Design the front cap of a guided air cylinder. It closes the 25 mm bore at 10 bar and holds the bearings of three sliding rods. Datum: centre of the barrel joint, Z outwards, port on −Y; the outer face lies at Z = 12.

- Bore mouth 25.9 mm over 1.2 mm; O-ring 23 × 1.
- Piston rod on the axis: lined bush 10 × 12 × 8, loaded by up to 730 N across, and a 10 × 14 × 4 rod seal with wiper.
- Guide rods at (13, 13) and (−13, −13): plastic bushes 6 × 8 × 10, 40 N across each.
- Cap screws at (13, −13) and (−13, 13), M8 shank, heads 10 × 5 mm, below the outer face.
- Buffer ring 20.5 × 12 × 2.9 mm, 1 mm proud at Z = −3.7, with a 21.2 mm bead at its foot and a 2.3 mm peg at Y = 8.4. A 3 mm notch in its rim, from (−2.6, −8.7) outwards, lets the air past.
- M5 air fitting at X = −2.6, Z = 6.
- Barrel profile 39 mm wide, with T-slots for cylinder switches on +X, +Y and −X: mouth 5.2 mm, inside 6.6 mm, floor 14.45 mm from the axis. The cap continues them.

Yearly need: 1,500.

What matters most is that rod bush, seal and bore share one axis. The cap is therefore a slice of 6063-T6 profile whose spigot, bush seat and seal groove are turned in one chucking.

The bush is pressed in from the barrel side, to H7, until it meets a 0.8 mm web with a 10.6 mm hole. The web also parts it from the 14 mm seal groove. Over the bush's 80 mm², 730 N is 9.1 MPa.

The guide bushes go in from outside. Their seats are 8 mm wide and open to 8.4 mm over the last 1.5 mm, where the foot of the bush springs out and holds. The rods pass on through 6.5 mm holes.

The 24.97 mm spigot centres the cap and carries the O-ring in a closed groove. The buffer sits in its end, 1.9 mm deep, with a groove for the bead and a hole for the peg. From the port, a 2 mm hole leads through the spigot to the chamber.

CAD program (CadQuery, mm):

```python
"""Front cap. It seats on the barrel at z = 0."""

from math import radians, tan
import cadquery as cq

BORE = 25
CAP_W = 39.5
CAP_T = 12
CORNER_PITCH = 26  # ISO 21287 mounting square
FLANK_R = 16  # the side faces curve in beyond the corner holes
CORNER_R = 1.5
EDGE = 0.3  # edge break
DRILL_POINT = 140
SLOT_MOUTH = 5.2
SLOT_W = 6.6
SLOT_H = 3.3
SLOT_FLOOR = 14.45  # from the axis
SLOT_R = 0.5
SLOT_LIP_R = 0.5
SLOT_ANGLES = (0, 90, 180)
LEAD_ANGLE = 20
COLLAR_HOLE = 8.3
COLLAR_BORE_D = 11.5
COLLAR_BORE_H = 5.2
COLLAR_EDGE = 0.1
M5 = (5, 0.8, 4.2)
SPIGOT_D = BORE - 0.03
SPIGOT_H, SPIGOT_EDGE = 2.7, 0.2
SPIGOT_FOOT_D, SPIGOT_FOOT_H = BORE + 0.1, 0.8  # stands in the bore's lead-in, and keeps the O-ring out of the joint
GROOVE_D, GROOVE_W = 23.5, 1.3  # squeezes the O-ring by 24%
BUFFER_SEAT_D, BUFFER_SEAT_H = 20.5, 1.9
BEAD_GROOVE_D, BEAD_GROOVE_W = BUFFER_SEAT_D + 0.8, 1  # at the floor of the seat
PEG_HOLE_D, PEG_HOLE_H, PEG_EDGE, PEG_Y = 2.5, 2, 0.2, 8.4  # clocks the buffer
ROD_BUSH = (10, 12, 8)  # ISO 3547
GUIDE_BUSH = (6, 8, 10)
ROD_BUSH_LEAD = 0.8
UNDERCUT_D, UNDERCUT_W = 8.4, 1.5  # the foot of a guide bush springs out into this ring
GUIDE_HOLE = 6.5
WEB_D = 10.6  # between the bush and the rod seal
SEAL_GROOVE_D, SEAL_GROOVE_W = 14, 3.2
SEAL_LIP_D, SEAL_LIP_T = 12.2, 0.8
PORT_X = 2.6  # the port lies this far to the left of the axis
PORT_FROM_END = 6
PORT_TAP, PORT_DEPTH = 8, 11.5
AIR_D, AIR_Y = 2, -8.7  # from the port into the chamber
BUSH_Z = BUFFER_SEAT_H - SPIGOT_H  # in the front cap
SEAL_Z = CAP_T - SEAL_LIP_T - SEAL_GROOVE_W
GUIDE_CORNERS = [(s * CORNER_PITCH / 2, s * CORNER_PITCH / 2) for s in (-1, 1)]  # the guide rods
SCREW_CORNERS = [(x, -y) for x, y in GUIDE_CORNERS]  # the cap screws


def point(d):
    """Height of a drill's point."""
    return d / 2 / tan(radians(DRILL_POINT / 2))


def turned(*outline):
    """A body of revolution about z from (diameter, z) corners."""
    return (
        cq.Workplane("XZ")
        .polyline([(d / 2, z) for d, z in outline])
        .close()
        .revolve(360, (0, 0, 0), (0, 1, 0))
    )


def stepped_hole(*steps, lead=EDGE, blind=False):
    """The room of a hole that runs from z = 0 down through (diameter, depth) steps, with a lead-in."""
    outline, top = [(0, 0), (steps[0][0] + 2 * lead, 0)], lead
    for d, depth in steps:
        outline += [(d, -top), (d, -depth)]
        top = depth
    return turned(*outline, (0, -top - blind * point(d)))


def countersink(d, run=EDGE, rise=EDGE):
    return turned((0, 0), (d + 2 * rise, 0), (d, -run), (0, -run))


def lead_in(run):
    """Length and height of a shallow lead-in."""
    return run, run * tan(radians(LEAD_ANGLE))


def from_below(body, z, y=0):
    return body.rotate((0, 0, 0), (1, 0, 0), 180).translate((0, y, z))


def from_port_face(body, x, z):
    return body.rotate((0, 0, 0), (1, 0, 0), 90).translate((x, -CAP_W / 2, z))


def blank(width, height):
    """A square whose two side faces curve in towards the corners."""
    return (
        cq.Workplane("XY")
        .rect(width, CORNER_PITCH + 2 * FLANK_R)
        .extrude(height)
        .edges("|Z")
        .fillet(FLANK_R)
        .intersect(cq.Workplane("XY").rect(2 * width, width).extrude(height))
        .edges("|Z and (>Y or <Y)")
        .fillet(CORNER_R)
    )


def slotted(width, height):
    """The cap's body, which follows the barrel's section, with its three T-slots."""
    half, roof, undercut = width / 2, SLOT_FLOOR + SLOT_H, (SLOT_W - SLOT_MOUTH) / 2
    wall = [
        (SLOT_FLOOR, SLOT_W / 2),
        (roof - undercut / 2, SLOT_W / 2),
        (roof + undercut / 2, SLOT_MOUTH / 2),
        (width, SLOT_MOUTH / 2),
    ]
    slot = (
        cq.Workplane("XY")
        .polyline([(x, -y) for x, y in wall] + wall[::-1])
        .close()
        .extrude(height)
        .edges("|Z")
        .filter(lambda e: e.Center().x < roof)
        .fillet(SLOT_R)
        .edges("|Z")
        .filter(lambda e: roof < e.Center().x < half)
        .fillet(SLOT_LIP_R)
    )
    body = blank(width, height)
    for angle in SLOT_ANGLES:
        body = body.cut(slot.rotate((0, 0, 0), (0, 0, 1), angle))

    def at_mouth(edge):
        x, y = abs(edge.Center().x), abs(edge.Center().y)
        return max(x, y) > half - 0.01 and min(x, y) < SLOT_W

    return body.edges("|Z").filter(at_mouth).fillet(SLOT_LIP_R)


def spigot():
    """Centres a cap in the bore and carries its O-ring."""
    near, far, edge = SPIGOT_FOOT_H, SPIGOT_FOOT_H + GROOVE_W, SPIGOT_EDGE
    return turned((0, 0), (SPIGOT_FOOT_D, 0), (SPIGOT_FOOT_D, near), (GROOVE_D, near), (GROOVE_D, far), (SPIGOT_D, far),
                  (SPIGOT_D, SPIGOT_H - edge), (SPIGOT_D - 2 * edge, SPIGOT_H), (0, SPIGOT_H))


def port():
    return stepped_hole((M5[0], PORT_TAP), (M5[2], PORT_DEPTH), blind=True)


def buffer_seat(*beyond):
    return stepped_hole((BUFFER_SEAT_D, BUFFER_SEAT_H - BEAD_GROOVE_W), (BEAD_GROOVE_D, BUFFER_SEAT_H), *beyond)


def peg_hole():
    return stepped_hole((PEG_HOLE_D, PEG_HOLE_H), lead=PEG_EDGE, blind=True)


def collar_seat():
    return stepped_hole((COLLAR_BORE_D, COLLAR_BORE_H), (COLLAR_HOLE, CAP_T), lead=COLLAR_EDGE)


def guide_seat():
    return stepped_hole((GUIDE_BUSH[1], GUIDE_BUSH[2] - UNDERCUT_W), (UNDERCUT_D, GUIDE_BUSH[2]), (GUIDE_HOLE, CAP_T))


rod_bore = buffer_seat(
    (ROD_BUSH[1], BUFFER_SEAT_H + ROD_BUSH[2]),
    (WEB_D, SPIGOT_H + SEAL_Z),
    (SEAL_GROOVE_D, SPIGOT_H + SEAL_Z + SEAL_GROOVE_W),
    (SEAL_LIP_D, SPIGOT_H + CAP_T),
)

cap = (
    slotted(CAP_W, CAP_T)
    .faces("<Z or >Z")
    .edges()
    .chamfer(EDGE)
    .union(from_below(spigot(), 0))
    .cut(from_below(rod_bore, -SPIGOT_H))
    .cut(from_below(countersink(ROD_BUSH[1], *lead_in(ROD_BUSH_LEAD)), BUSH_Z))
    .cut(from_below(peg_hole(), BUSH_Z, PEG_Y))
    .cut(countersink(SEAL_LIP_D).translate((0, 0, CAP_T)))
)
for x, y in SCREW_CORNERS:
    cap = cap.cut(collar_seat().translate((x, y, CAP_T)))
for x, y in GUIDE_CORNERS:
    cap = cap.cut(guide_seat().translate((x, y, CAP_T)))

air = (
    cq.Workplane("XY", origin=(-PORT_X, AIR_Y, CAP_T - PORT_FROM_END))
    .circle(AIR_D / 2)
    .extrude(-CAP_T)
)
cap = cap.cut(from_port_face(port(), -PORT_X, CAP_T - PORT_FROM_END)).cut(air)

result = cap
```
